Insulate the domed rear end of a steam chamber that runs at up to 138 °C. Seven round bosses, 20 mm across, stand out of the dome on a 95 mm radius about the chamber's axis, at 0, 150, 180, 240, 270, 300 and 330° anticlockwise from the right, seen from the front; their ends lie 10 mm behind the dome's crown and take fittings with hexagons of up to 22 mm, which must still seat. Round the chamber's side lies insulation 270 mm in outside diameter, which ends 2 mm short of the crown. No load acts on the part, and 2,000 a year are needed.

At 138 °C, with nothing to carry, needled glass-fibre felt is enough, and it needn't be shaped to the shallow dome, which is 402 mm in outside radius. The disc lies flat and touches the dome only within 40 mm of the axis; beyond that an air gap, about 9 mm deep at the bosses, lies between them. A steel-rule die cuts the disc and its seven holes in one stroke.

The disc is 270 mm across, flush with the insulation round the side, so it covers that layer's end too. It is 10 mm thick. Laid against the side insulation, it is pressed in 2 mm by the crown, and its back stays 2 mm short of the boss ends. The fittings therefore seat on metal and not on felt.

The holes are 19 mm for 20 mm bosses. The felt grips all seven, and that holds the pad without straps or glue, so it pulls off when a boss has to be reached. The four fittings with hexagons of 19 and 22 mm must be unscrewed first, since these are 22 and 25 mm across the corners, wider than the bosses. The other three have hexagons of 17 mm, 19.6 mm across the corners, and the felt slips over them as it does over the bosses, once the steam pipe is off and the probe's cable unplugged.

The model, in build123d:

```python
"""End pad."""

import math
from build123d import *

BORE = 247
CHAMBER_T = 2
SHELL_R = BORE / 2 + CHAMBER_T
PORT_R = 95
PORTS = {"relief": 150, "steam": 180, "test": 240, "probe": 270, "pressure": 300, "lock": 330, "air": 0}  # their uses
JACKET_T = 10
REAR_JACKET_R = SHELL_R - 0.5
LOW = (Align.CENTER, Align.CENTER, Align.MIN)
CUT = Mode.SUBTRACT
Z = Vector(0, 0, 1)


def on(at, z, x=None):
    """The place at a point, with its z axis along z."""
    return Plane(at, x_dir=x, z_dir=z).location


def rods(d, length, way, places, mode=Mode.ADD):
    with Locations(*[on(p, way) for p in places]):
        Cylinder(d / 2, length, align=LOW, mode=mode)


def holes(d, depth, way, places):
    rods(d, depth, way, places, CUT)


def polar(radius, angle):
    return radius * math.cos(math.radians(angle)), radius * math.sin(math.radians(angle))


END_PAD_D, END_PAD_HOLE = 2 * (REAR_JACKET_R + JACKET_T), 19

with BuildPart() as pad:
    Cylinder(END_PAD_D / 2, JACKET_T, align=LOW)
    holes(END_PAD_HOLE, JACKET_T, Z, [polar(PORT_R, angle) for angle in PORTS.values()])

result = pad.part
```
